Design the rear half of the port logger box on a survey boat; it also holds a water probe. The datum lies on the pod's flat face, midway between its two threads.

- Pod: M3 threads 14 mm to each side; supply lead through an 8 mm hole, 8 mm outboard and 14 up, ringed by a seal. The lug behind is 40 mm wide and reaches 5.5 mm down.
- Cover: 84 x 52 mm, 9 mm corners, slides on from the front. Its wall is 3.5 mm at the seal, 21.5 mm from the datum face, and 2.9 mm nearer the mouth. One screw in each end, 15.5 mm from that face.
- Logger: screws 27 mm to each side and 12 up, board 15 mm from the face. Its supply sockets stand out 6 mm behind the board, 11 mm to each side and from 11 to 17 up.
- Two M12 glands, facing aft.
- Probe: 12 mm diameter, 0.4 kg, 2 g shocks, upright and inboard. The float below reaches 44 mm inboard.

Rain and spray. 20 a year.

Box, seal groove, logger posts and probe clamp point in different directions, so I make them as one piece of sintered PA12; paint closes its pores.

A spigot enters the cover and carries a 2 mm O-ring. Between the groove's floor and the cover there is 1.5 mm, a squeeze of 25%. Only 1.5 mm of wall is left behind the groove, so three 2 mm ribs on the back plate brace the long walls against the ring's push. They end short of the logger.

The gland holes are 26.5 mm to each side and 11 mm down, where the glands clear the pod's lug.

The probe clamp is centred 52 mm inboard, which puts the probe's near side at 46 mm, 2 mm clear of the float. Its bore is 12.3 mm. An M3 screw closes the 3 mm slit; gripping 12 mm takes only 0.9 mm of it. The clamp's 8 x 10 mm root sees 7.8 N × 10 mm / 133 mm³, or 0.6 MPa.

The model, in build123d:

```python
"""Port payload back."""

from functools import cache
from build123d import *

SIDES = (-1, 1)  # starboard, port
UP = (0, 0, 1)
DOWN = (0, 0, -1)
AHEAD = (1, 0, 0)
ASTERN = (-1, 0, 0)
PORT = (0, 1, 0)
CLEAR = {2: 2.4, 2.5: 2.9, 3: 3.4, 4: 4.5}  # clearance holes
PILOT = 1.7  # for 2.2 tapping screws
FIT = 0.2  # play a side in printed sockets
GROOVE = (2.7, 1.5)
FAR = 200  # a cut that passes right through
BEAM_Z = 127
PAYLOAD_Z = 113
PAYLOAD = (84, 52)
PAYLOAD_R = 9
PAYLOAD_BACK = 12
PAYLOAD_SPIGOT = 13
COVER_LAND, COVER_RELIEF, COVER_RAMP = 3.5, 0.6, (17.6, 19.3)  # the wall over the O-ring; the mouth is wider, so that the screw holes miss the ring
BACK_RIB = 2
BACK_RIB_Y = 13.5
RIB_TOPS, RIB_ZS = (8, 13.5), (5, 10)  # the back's ribs: their tops under the logger's sockets and under its board; where the pair starts, and the middle one steps down
COIN_SLOT = (1.8, 12, 2.5)
PAYLOAD_GLAND, PAYLOAD_SCREW_Y = (26.5, -11), 14  # a gland each side, for the probes' leads
GLAND_HOLE = 12.3
GLAND_WALL = 3
LEAD_Y = 8
LEAD_HOLE = 8
CLIP_AT, CLIP, CLIP_SLIT = (4, -52, -17), (12.3, 17, 10), 3  # a screw draws it shut on a standard 12 mm probe: bore, outside, height
CLIP_SCREW_X, CLIP_EARS, CLIP_NUT_Y = -11, (-5.5, 7), 4.5  # from its centre: the screw, the faces of its ears and the nut's seat
COVER_SCREW_X, SEAL_X = 15.5, 21.5  # from the back
LOGGER_X = 15
LOGGER_Z = 5
LOGGER_SCREW = (27, 7)


def facing(at, way=UP):
    return Location(Plane(at, z_dir=way))


def bosses(points, way, d, length, mode=Mode.ADD):
    with Locations(*[facing(p, way) for p in points]):
        Cylinder(d / 2, length, align=(Align.CENTER, Align.CENTER, Align.MIN), mode=mode)


def holes(points, way, d, depth):
    bosses(points, way, d, depth, Mode.SUBTRACT)


def lead_in(points, way, d, size=0.5):
    with Locations(*[facing(p, way) for p in points]):
        Cone(d / 2 + size, d / 2, size, align=(Align.CENTER, Align.CENTER, Align.MIN), mode=Mode.SUBTRACT)


def block(xs, ys, zs, mode=Mode.ADD):
    with Locations((min(xs), min(ys), min(zs))):
        Box(*(abs(b - a) for a, b in (xs, ys, zs)), align=Align.MIN, mode=mode)


def payload_outline(inset):
    return RectangleRounded(PAYLOAD[0] - 2 * inset, PAYLOAD[1] - 2 * inset, PAYLOAD_R - inset, mode=Mode.PRIVATE)


def payload_prism(inset, start, end):
    return extrude(Plane.YZ.offset(start) * payload_outline(inset), end - start, mode=Mode.PRIVATE)


def leave_ribs(ys, thickness, xs, zs=(-FAR, FAR)):
    """Takes upright ribs out of a box's room, so that they stay standing when it is cut."""
    for y in ys:
        block(xs, (y - thickness / 2, y + thickness / 2), zs, Mode.SUBTRACT)


SEAL_INSET = COVER_LAND + GROOVE[1]  # the floor of the O-ring's groove
CLIP_SCREW = (CLIP_AT[0] + CLIP_SCREW_X, CLIP_AT[2] + CLIP[2] / 2)  # x, z


@cache
def make_port_payload_back():
    spigot, end, half = COVER_LAND + FIT, PAYLOAD_BACK + PAYLOAD_SPIGOT, PAYLOAD[0] / 2
    logger = [(LOGGER_X, s * LOGGER_SCREW[0], LOGGER_Z + LOGGER_SCREW[1]) for s in SIDES]
    outer, neck, step = payload_prism(0, 0, PAYLOAD_BACK), payload_prism(spigot, PAYLOAD_BACK, end), payload_prism(spigot - COVER_RELIEF, PAYLOAD_BACK, COVER_RAMP[0] - FIT)
    room = [payload_prism(spigot + 2.8, GLAND_WALL, end), payload_prism(GLAND_WALL, GLAND_WALL, PAYLOAD_BACK - 4)]
    groove = payload_prism(0, SEAL_X - GROOVE[0] / 2, SEAL_X + GROOVE[0] / 2) - payload_prism(SEAL_INSET, 0, end)
    (x, y, z), (screw_x, screw_z) = CLIP_AT, CLIP_SCREW
    with BuildPart() as back:
        add([outer, neck, step])
        chamfer(back.edges().group_by(Axis.X)[-1], 0.6)
        fillet(back.edges().group_by(Axis.X)[0], 1.5)
        add(groove, mode=Mode.SUBTRACT)
        with BuildPart(mode=Mode.SUBTRACT):
            add(room)
            leave_ribs([0], BACK_RIB, (0, RIB_TOPS[0]))
            leave_ribs([0], BACK_RIB, (0, RIB_TOPS[1]), (-FAR, RIB_ZS[1]))
            leave_ribs([-BACK_RIB_Y, BACK_RIB_Y], BACK_RIB, (0, RIB_TOPS[1]), (RIB_ZS[0], FAR))
        for s in SIDES:
            block((GLAND_WALL, COVER_SCREW_X + 3), (s * (half - 9.5), s * (half - spigot)), (-2.5, 3))
            holes([(COVER_SCREW_X, s * half, 0)], (0, -s, 0), PILOT, 8.2)
            block((PAYLOAD_BACK - COIN_SLOT[0], PAYLOAD_BACK), (s * half, s * (half - COIN_SLOT[2])), (-COIN_SLOT[1] / 2, COIN_SLOT[1] / 2), Mode.SUBTRACT)
        bosses([*logger, (LOGGER_X, 0, LOGGER_Z - LOGGER_SCREW[1])], ASTERN, 6, LOGGER_X - 2)
        holes(logger, ASTERN, PILOT, 7)
        holes([(0, s * PAYLOAD_GLAND[0], PAYLOAD_GLAND[1]) for s in SIDES], AHEAD, GLAND_HOLE, GLAND_WALL)
        holes([(0, s * PAYLOAD_SCREW_Y, 0) for s in SIDES], AHEAD, CLEAR[3], GLAND_WALL)
        holes([(0, LEAD_Y, BEAM_Z - PAYLOAD_Z)], AHEAD, LEAD_HOLE, GLAND_WALL)
        with BuildSketch(Plane.XY.offset(z)):  # the probe's clamp, which holds it clear of the float
            with Locations((x + 1, y)):
                Rectangle(8, 1 - half - y, align=(Align.CENTER, Align.MIN))
            with Locations((x, y)):
                Circle(CLIP[1] / 2)
        extrude(amount=CLIP[2])
        with BuildSketch(Plane.XZ.offset(-y - CLIP_EARS[1])):  # its ears
            with Locations((screw_x, screw_z)):
                Circle(CLIP[2] / 2)
                Rectangle(-CLIP_SCREW_X, CLIP[2], align=(Align.MIN, Align.CENTER))
        extrude(amount=CLIP_EARS[1] - CLIP_EARS[0])
        holes([CLIP_AT], UP, CLIP[0], CLIP[2])
        lead_in([(x, y, z + CLIP[2])], DOWN, CLIP[0])
        block((screw_x - CLIP[2], x), (y - CLIP_SLIT / 2, y + CLIP_SLIT / 2), (z, z + CLIP[2]), Mode.SUBTRACT)
        holes([(screw_x, y + CLIP_EARS[0], screw_z)], PORT, CLEAR[3], CLIP_EARS[1] - CLIP_EARS[0])
        with BuildSketch(Plane.XZ.offset(-y - CLIP_EARS[1])):  # a trap for the nut
            with Locations((screw_x, screw_z)):
                RegularPolygon(5.5 / 2 + FIT, 6, major_radius=False)
        extrude(amount=CLIP_EARS[1] - CLIP_NUT_Y, mode=Mode.SUBTRACT)
    return back.part


result = make_port_payload_back()
```
